Each conveyor roller of a pallet vehicle turns on a fixed shaft between two frame walls.

- The walls' inner faces are 1,372 mm apart; welding may shift that by up to 2 mm.
- Against each wall stands an 8 mm plate with slots 12.2 mm wide, open at the top. The shaft drops in and must not turn.
- One wall has a 9 mm hole for an M8 screw from outside.
- Two 6202 bearings (bore 15, width 11) lie between 17 and 28 mm from each wall. The one at the screwed end sets the chain line and must not move along the shaft. The other has to float.
- If a pallet rests on only three rollers, this one carries 1.6 kN.
- Chains drive the rollers, on sprockets beside the bearing at the screwed end. At the drive's peak torque they pull the first roller 2.3 kN sideways and 1.1 kN down.
- The roller is built on the bench and lowered in complete.
- Yearly need: 660.

The shaft stands still, so bright S235 bar of 20 mm does: it is sawn, tapped M8 at one end, turned at both ends to 14.96 mm, on which the bearings slide, and milled with flats.

Flats 12 mm apart and 12 mm long drop into the slots and stop it turning. The length is 1,369 mm. Screwed hard against one wall, it leaves 3 mm at the other for the frame's error.

The bearing at the screwed end sits between the thick part's shoulder and a circlip in a groove of 14.3 mm diameter. The other bearing has no circlip, and the thick part ends 3 mm short of it, so it floats.

Each end carries 0.8 kN about 18.5 mm outside the bearing's middle, or 15 N m. In the turned end at the bearing, the weakest section, that gives about 45 MPa. On the first roller the chains bring the screwed end to 3.0 kN, or 55 N m and about 170 MPa. S235 yields at 235, and the bending doesn't reverse because the shaft doesn't turn.

For strength, 14.96 mm would do right through, but so slender a shaft tilts 1.1° in each bearing under 1.6 kN, and a 6202 allows about 0.15°. The 20 mm middle brings the tilt down to 0.35°, which is still too much for a 6202. So the roller's designer is asked for self-aligning 1202 bearings, which have the same bore, outside and width and allow 2.5°. Their static rating is 1.76 kN, and a slow roller may briefly load them with twice that, which covers the first roller's 3.0 kN. They have no seals, and are packed with grease on the bench.

It is the first roller that needs the thick middle: at the drive's peak torque a slender shaft would tilt 2.9° at the screwed end, too much even for a 1202. This one tilts about 1°. The other rollers could do with the slender shaft, but a single kind can't be mixed up. It weighs 3.3 kg, 1.4 kg more than the slender one, or 16 kg more on the vehicle's eleven rollers.

The part in build123d (millimetres):

```python
"""Roller shaft, along Z: z = 0 is the end without a screw, and the thread is in the other. Flats at both ends lie in the slotted plates. One screw draws the sprocket end to its wall, and a shoulder and a circlip hold that bearing, so the sprockets stay in line."""

from build123d import *

RAIL_X = 686
SHAFT_D = 15
BAR_D, BAR_GAP = 20, 3  # between the bearings the bar keeps its full thickness; the gap lets the bearing without a circlip float
SHAFT_PLAY = 0.04
SHAFT_THREAD = 20
BEARING_GAP = 9
GROOVE_D = 14.3
GROOVE_W = 1.1
FLATS, FLAT_LENGTH, SHAFT_END_GAP = 12, 12, 3  # the gap at the wall without a screw takes up the welded frame's tolerance
COMB_T = 8
SHAFT_LENGTH, COMB_X = 2 * RAIL_X - SHAFT_END_GAP, RAIL_X - COMB_T
ROLLER_BEARING = (15, 35, 11)  # 1202, self-aligning
BEARING_X = COMB_X - BEARING_GAP
PITCH = {3: 0.5, 4: 0.7, 5: 0.8, 6: 1, 8: 1.25, 10: 1.5}
TAP_DRILL = {3: 2.5, 4: 3.3, 5: 4.2, 6: 5, 8: 6.8, 10: 8.5}
UP, DOWN = (Align.CENTER, Align.CENTER, Align.MIN), (Align.CENTER, Align.CENTER, Align.MAX)
CUT = Mode.SUBTRACT


def block(xs, ys, zs, mode=Mode.ADD):
    with Locations((sum(xs) / 2, sum(ys) / 2, sum(zs) / 2)):
        Box(abs(xs[1] - xs[0]), abs(ys[1] - ys[0]), abs(zs[1] - zs[0]), mode=mode)


def holes(plane, spots, diameter, depth):
    """Round holes from the plane into the piece, against its normal."""
    with Locations(*[plane.location * Pos(*spot) for spot in spots]):
        Cylinder(diameter / 2, depth, align=DOWN, mode=CUT)


def tapped(plane, spots, size, depth):
    """Blind threads, drilled three pitches deeper."""
    holes(plane, spots, size, depth)
    holes(plane, spots, TAP_DRILL[size], depth + 3 * PITCH[size])


def half_section(*corners):
    """The half section of a turned piece from (radius, z) or (radius, z, chamfer)."""
    points = []
    for before, corner, after in zip(corners[-1:] + corners[:-1], corners, corners[1:] + corners[:1]):
        here = Vector(*corner[:2])
        points += [here + (Vector(*other[:2]) - here).normalized() * corner[2] for other in (before, after)] if corner[2:] else [here]
    with BuildSketch(Plane.XZ) as section:
        Polygon(*points, align=None)
    return section.sketch


def tapped_bar(diameter, length, depth, top, bottom=None):
    with BuildPart() as bar:
        Cylinder(diameter / 2, length, align=UP)
        tapped(Plane.XY.offset(length), [(0, 0)], top, depth)
        if bottom:
            tapped(Plane.YX, [(0, 0)], bottom, depth)
    return bar.part


SHAFT_START = RAIL_X - SHAFT_LENGTH
GROOVE_Z = BEARING_X - SHAFT_START
BAR_ZS = [x - SHAFT_START for x in (ROLLER_BEARING[2] + BAR_GAP - BEARING_X, BEARING_X - ROLLER_BEARING[2])]

with BuildPart() as shaft:
    add(tapped_bar(SHAFT_D - SHAFT_PLAY, SHAFT_LENGTH, SHAFT_THREAD, 8))
    with Locations((0, 0, BAR_ZS[0])):
        Cylinder(BAR_D / 2, BAR_ZS[1] - BAR_ZS[0], align=UP)
    for side in (-1, 1):
        for start in (0, SHAFT_LENGTH - FLAT_LENGTH):
            block((side * FLATS / 2, side * SHAFT_D), (-SHAFT_D, SHAFT_D), (start, start + FLAT_LENGTH), CUT)
    revolve(half_section((GROOVE_D / 2, GROOVE_Z), (SHAFT_D, GROOVE_Z), (SHAFT_D, GROOVE_Z + GROOVE_W), (GROOVE_D / 2, GROOVE_Z + GROOVE_W)), Axis.Z, mode=CUT)

result = shaft.part
```
